A sweeper's litter hopper is a U-shaped trough of 1.5 mm stainless sheet. This part closes its front and lets the litter in from a fixed chute.

Heights are from the trough's underside:
- The trough is 600 mm wide and 440 mm high outside; its front edges lie in one plane. A lid of the same sheet lies flush between its top edges and ends in that plane too.
- The chute's mouth is 540 mm wide and 122 mm high, centred, with its lower edge at 300 mm and corners of 12 mm radius.
- A foam gasket on the chute surrounds that mouth, 20 mm wide at the sides and below and 16 mm above. It is 12 mm thick, and squeezed to 8.5 mm. The hopper presses on it and leaves it whenever it tips.
- 50 kg of wet litter fills the hopper to the mouth's lower edge, about 120 litres.
- The inside is rinsed and never painted.
- 300 a year.

Wet litter, rinsing and no paint call for 304, which also welds to the trough without a change of metal.

Litter of 50 kg in 120 L, 300 mm deep, presses with at most 1.2 kPa at the floor. Taken as a strip that spans the full 600 mm, without help from the floor, 1.5 mm sheet sees 144 MPa, below the roughly 210 MPa at which 304 yields. So the trough's own 1.5 mm is strong enough.

By itself it is not stiff enough. Even held at the floor and both sides, the sheet alone would bow by about 6 mm at the mouth's free lower edge under that load, though the litter puts only 0.06 N/mm on that edge. This bow is toward the gasket and doesn't open the seal, but the foam pushes the other way, and harder: a soft sponge squeezed by 3.5 mm of its 12 mm presses with roughly 20 kPa, which is 0.4 N/mm along a strip 20 mm wide. In an empty hopper it pushes the limp edge back until most of its squeeze is gone. So a 20 × 20 × 3 mm angle of 304 is welded inside along that edge and to both sides of the trough. It lies 2 mm below the edge, which leaves room for the weld, and is 596 mm long, so that it slides in with 0.5 mm to spare at each side. Over 600 mm the angle gives way to the foam by about 0.9 mm, which leaves a squeeze of 2.6 mm.

The plate is flat, 600 × 440 mm, and laps over the front edges of trough and lid. That gives an outside corner for the TIG weld and keeps the gasket's side smooth, and the lid backs the narrow band above the mouth against the foam. The opening repeats the chute's 540 × 122 mm, so no ledge catches litter where the two meet, and its corners have a 12 mm radius. Litter that lies on the angle inside slides off when the hopper tips. Around it the sheet stays plain: 30 mm at the sides and 18 mm above, wider than the foam. Laser cutting makes the sheet in one pass; the angle is sawn from stock and welded on before the plate goes to the trough.

The model, in CadQuery:

```python
"""Hopper front. x to the sweeper's left, y to its rear, z up from the floor; the trough's underside lies at z = 340."""

import cadquery as cq

MOUTH_Y = -262
INLET_Z, MOUTH_X = (640, 762), 270
SEAL_GAP = 8.5
HOPPER_X, HOPPER_Y, HOPPER_Z, HOPPER_T = 300, MOUTH_Y + SEAL_GAP, (340, 780), 1.5  # 120 L under the inlet's sill
ANGLE, ANGLE_DROP = (20, 3), 2  # leg and thickness of the stiffening angle; its way below the inlet's sill, for the weld

(leg, t), x, y, z = ANGLE, HOPPER_X - HOPPER_T - 0.5, HOPPER_Y + HOPPER_T, INLET_Z[0] - ANGLE_DROP

# A frame across the machine, with the inlet of the hopper.
inlet = (
    cq.Workplane("XZ", origin=(0, y, sum(INLET_Z) / 2))
    .rect(2 * MOUTH_X, INLET_Z[1] - INLET_Z[0])
    .extrude(HOPPER_T)
    .edges("|Y")
    .fillet(12)
)
front = (
    cq.Workplane("XZ", origin=(0, y, sum(HOPPER_Z) / 2))
    .rect(2 * HOPPER_X, HOPPER_Z[1] - HOPPER_Z[0])
    .extrude(HOPPER_T)
    .cut(inlet)
)

# the angle backs the sill against the gasket, and ends 0.5 short of the trough's sides
angle = (
    cq.Workplane("YZ")
    .polyline([(y, z), (y, z - leg), (y + t, z - leg), (y + t, z - t), (y + leg, z - t), (y + leg, z)])
    .close()
    .extrude(x, both=True)
)

result = front.union(angle)
```
